- Front end of a servo motor: it carries the rotor's front bearing and mounts the motor on a belt housing.
- Datum: the mounting face, rearward positive.
- Belt housing: a slot 40.1 mm wide and 3 mm deep, along which the motor slides to tension the belt. Four M5 screws on a 63 mm circle come from the motor side.
- Bearing: 10 x 26 x 8 mm, from 1 to 9 mm. It must locate the rotor both ways. Its outer ring starts at 20.9 mm diameter. A shaft circlip, 13.2 mm across, is fitted from the front afterwards.
- Motor body: 55 mm square, front face at 10 mm, bore 48 mm, M3 threads 8 mm deep at ±23.5 and ±14.8 mm.
- Windings begin at 14 mm. Rotor and stator are 0.4 mm apart.
- The belt pulls 70 N at -19 mm; the rear bearing is centred at 105 mm.
- The motor's earth path runs through this part.
- 1,000 a year, dry and dusty hall.

With only 0.4 mm between rotor and stator, the bearing has to be true to the motor body. The 26 mm seat and the 47.96 mm pilot both face rearward, so I mill them in one set-up, from 6061 plate.

The bearing sits between a shoulder and a circlip groove, which hold the rotor both ways without a cover plate. The shoulder's bore is 21 mm: it backs the outer ring and lets the shaft circlip through from the front. The belt loads this bearing with 70 x 124 / 100 = 87 N.

At the front a 39.96 mm spigot, 2.5 mm long, runs in the belt housing's slot without reaching its floor. It keeps the motor in line while the belt is tensioned.

The pilot reaches 3 mm into the body and stops 1 mm before the windings. The M3 heads are sunk 4 mm deep, because the front face must lie flat on the belt housing. Outside it is painted black; the joint faces stay bare to carry the earth.

The part in FreeCAD (millimetres):

```python
"""Motor flange."""

import math
import FreeCAD as App
import Part
from FreeCAD import Vector


def four(x, y):
    return [(x, y), (-x, y), (-x, -y), (x, -y)]


CLEAR = {2.5: 2.9, 3: 3.4, 4: 4.5, 5: 5.5, 6: 6.6}
PLAY = 0.04  # comes off a pilot that centres in a bore
EDGE = 0.3
ENTRY_L, ENTRY_SLOPE = 0.8, math.tan(math.radians(30))  # the mouth of a bore that takes a bearing, bush or seal
PILOT_L = 3
MOTOR_W, MOTOR_R = 55, 3
FLANGE_L = 10
MOTOR_SPIGOT_D, MOTOR_SPIGOT_L = 40, 2.5
MOTOR_BOLT = 63 / 2 * math.cos(math.radians(45))
TIE_BOLTS = four(23.5, 14.8)
TIE_SINK_D = 6
FLANGE_SINK_L = 4
FRONT_BEARING, FRONT_BEARING_X, FRONT_HOLE_D = (10, 26, 8), 1, 21  # locates the rotor both ways
BORE_CLIP = (27.2, 21.6, 1.2)
BORE_CLIP_X = FRONT_BEARING_X + FRONT_BEARING[2]
BORE_GROOVE_W = 1.3
STATOR_STOP_D = 48
CENTRE = [(0, 0)]


def boss(d, z0, z1, spots=CENTRE):
    return [Part.makeCylinder(d / 2, z1 - z0, Vector(x, y, z0)) for x, y in spots]


def hole(body, d, z0, z1, spots=CENTRE):
    return body.cut(boss(d, z0, z1, spots))


def entry(d, z, inward):
    """The lead-in of a bore whose mouth is at z."""
    return Part.makeCone(d / 2 + ENTRY_L * ENTRY_SLOPE, d / 2, ENTRY_L, Vector(0, 0, z), Vector(0, 0, inward))


def block(w, r, length):
    """A housing's body, with both rims broken."""
    body = Part.makeBox(w, w, length, Vector(-w / 2, -w / 2, 0))
    corners = [e for e in body.Edges if abs(e.CenterOfMass.z - length / 2) < 0.01]
    body = body.makeFillet(r, corners)
    rims = [e for e in body.Edges if abs(e.CenterOfMass.z - length / 2) > length / 2 - 0.01]
    return body.makeChamfer(EDGE, rims)


end = FLANGE_L + PILOT_L
p = block(MOTOR_W, MOTOR_R, FLANGE_L)
p = p.fuse(boss(MOTOR_SPIGOT_D - PLAY, -MOTOR_SPIGOT_L, 0))
p = p.fuse(boss(STATOR_STOP_D - PLAY, FLANGE_L, end)).removeSplitter()
p = hole(p, FRONT_HOLE_D, -MOTOR_SPIGOT_L, end)
p = hole(p, FRONT_BEARING[1], FRONT_BEARING_X, end)
p = p.cut(entry(FRONT_BEARING[1], end, -1))
p = hole(p, BORE_CLIP[0], BORE_CLIP_X, BORE_CLIP_X + BORE_GROOVE_W)
p = hole(p, CLEAR[5], 0, FLANGE_L, four(MOTOR_BOLT, MOTOR_BOLT))
p = hole(p, CLEAR[3], 0, FLANGE_L, TIE_BOLTS)
p = hole(p, TIE_SINK_D, 0, FLANGE_SINK_L, TIE_BOLTS)

result = p.removeSplitter()
Part.show(result)
```
